At each end of a wound cordierite tube, a terminal must grip the tube and join its resistance wire to the next tube or to a lead; 2400 are needed a year. The tube is 50 mm in diameter, give or take 0.5 mm as fired; the winding on the ceramic ends 30 mm from the tube's end, where an insulator begins, and three more turns, at 1 mm pitch, run on toward that end and are to be spot welded to the terminal. The link or lug is held by an M5 bolt 54 mm below the tube's axis, on a flat that stands upright along the tube, and earthed metal 167 mm below the axis must keep 90 mm of air. It carries 1 A and may get 375 K hotter than the air, while the tube hardly grows.

A rigid ring would fit neither the tubes' scatter nor their heat, so the band is an open hoop drawn shut by a bolt. It is 1.5 mm stainless strip, laser cut, bent and wrapped round a mandrel; stainless stands the heat and welds to the wire.

The ears are 3 mm apart on a 50 mm tube. On the thinnest tube the gap closes by 0.5π = 1.6 mm and is still open. At 375 K the hoop outgrows the tube by about 0.85 mm, so the draw bolt, in holes 35 mm from the axis, gets disc springs.

One ear stops at 42 mm. The other runs on to 61 mm and takes the link's bolt at 54 mm, past the short ear's end. That joint is clamped solid, whatever the springs do.

The strip is 14 mm wide. On the hoop a 5 mm margin toward the winding gives the three turns a place for their welds.

CAD program (build123d, mm):

```python
"""Terminal band. A sprung bolt across the open gap draws the hoop tight; a second one clamps a link or lug solid on the long ear.

The tube's axis is Z, with the winding toward -Z; +X points down.
"""

from math import cos, radians, sin
from build123d import *

M5_HOLE = 5.5
TUBE_D = 50
BAND_MARGIN = 5
BAND_W, BAND_T, EAR_ROUND, BAND_MOUTH = 14, 1.5, 3, 13  # the hoop ends 13 degrees each side of the ears
DRAW_GAP, DRAW_HOLE, SHORT_EAR, EAR_HOLE, LONG_EAR = 3, 35, 42, 54, 61  # the gap is 1.4 on the thinnest tube as fired
BAND_KNEE = 1.5 * BAND_T
BAND_NECK = ((TUBE_D + BAND_T) / 2 * sin(radians(BAND_MOUTH)) - BAND_KNEE * (1 - sin(radians(BAND_MOUTH)))
             - (DRAW_GAP + BAND_T) / 2) / cos(radians(BAND_MOUTH))

with BuildPart() as band:
    with BuildSketch():
        with BuildLine():
            hoop = CenterArc((0, 0), (TUBE_D + BAND_T) / 2, 180, BAND_MOUTH - 180)
            neck = PolarLine(hoop @ 1, BAND_NECK, BAND_MOUTH - 90)
            knee = JernArc(neck @ 1, neck % 1, BAND_KNEE, 90 - BAND_MOUTH)
            Line(knee @ 1, (SHORT_EAR, (knee @ 1).Y))
        trace(line_width=BAND_T)
    extrude(amount=BAND_W / 2, both=True)
    with Locations(Pos(Z=-BAND_W / 2) * Rot(Z=BAND_MOUTH)):
        Cylinder(TUBE_D / 2 + BAND_T, BAND_MARGIN, 180 - BAND_MOUTH, align=(Align.NONE, Align.NONE, Align.MAX))
    Hole(TUBE_D / 2)
    mirror(about=Plane.XZ)
    with Locations((SHORT_EAR, DRAW_GAP / 2)):
        Box(LONG_EAR - SHORT_EAR, BAND_T, BAND_W, align=(Align.MIN, Align.MIN, Align.CENTER))
    fillet(band.edges().filter_by(Axis.Y).filter_by_position(Axis.X, SHORT_EAR, LONG_EAR), EAR_ROUND)
    with Locations([Pos(X=x) * Rot(X=90) for x in (DRAW_HOLE, EAR_HOLE)]):
        Hole(M5_HOLE / 2)

result = band.part
```
